A press tool's ram slides up and down in a three-sided channel. Two of these parts, left and right, close the open front and keep the ram in. Measured from the ram's centre line and the channel's front face:

- ram front face flush with the channel's front within 0.03 mm; half width 13.985 mm, with 1 mm chamfered corners;
- channel 60 mm high; its front face is free for fixing from 14 to 25.5 mm off centre, in cast iron;
- tooling 19 mm wide on the ram's front passes between the two parts;
- the ram presses forward with 0.7 kN on each part, near its lower end;
- 30 mm stroke, about once a second, greased by hand each shift.

Left and right together, 2,000 pieces a year are needed.

The part is a flat bar, 15 × 60 × 4 mm, milled from 42CrMo4, hardened to 48 HRC against wear and ground on the face that the ram touches.

Its inner edge lies 10.5 mm off centre. That overlaps the ram's flat by about 2.5 mm and clears the 19 mm tooling by 1 mm. Two M5 screws sit 19.5 mm off centre and 41 mm apart. With the load on one half of the bar, bending at the lower screw is 6 × 700 × 7.8 / (24.5 × 4²) = about 84 MPa, so 4 mm is enough.

The holes are symmetrical about mid-height. The same part, turned end for end, fits the other side, so one batch covers both. The front edges have a 1 mm chamfer.

CAD program (CadQuery, mm):

```python
"""Gib."""

import cadquery as cq

CLEAR = {3: 3.4, 4: 4.5, 5: 5.5, 6: 6.6}

FRAME_RIGHT = 25.5
HEAD_Z = (56, 116)
GIB_X, GIB_T, GIB_CHAMFER, GIB_SCREW_X, GIB_PITCH = (10.5, FRAME_RIGHT), 4, 1, 19.5, 41
GIB_L = HEAD_Z[1] - HEAD_Z[0]

gib = (
    cq.Workplane("XZ", origin=(GIB_X[0], 0, 0))
    .box(GIB_X[1] - GIB_X[0], GIB_L, GIB_T, centered=(False, True, False))
    .faces("<Y")
    .edges()
    .chamfer(GIB_CHAMFER)
    .faces("<Y")
    .workplane(origin=(GIB_SCREW_X, 0, 0))
    .rarray(1, GIB_PITCH, 1, 2)
    .hole(CLEAR[5])
)

result = gib
```
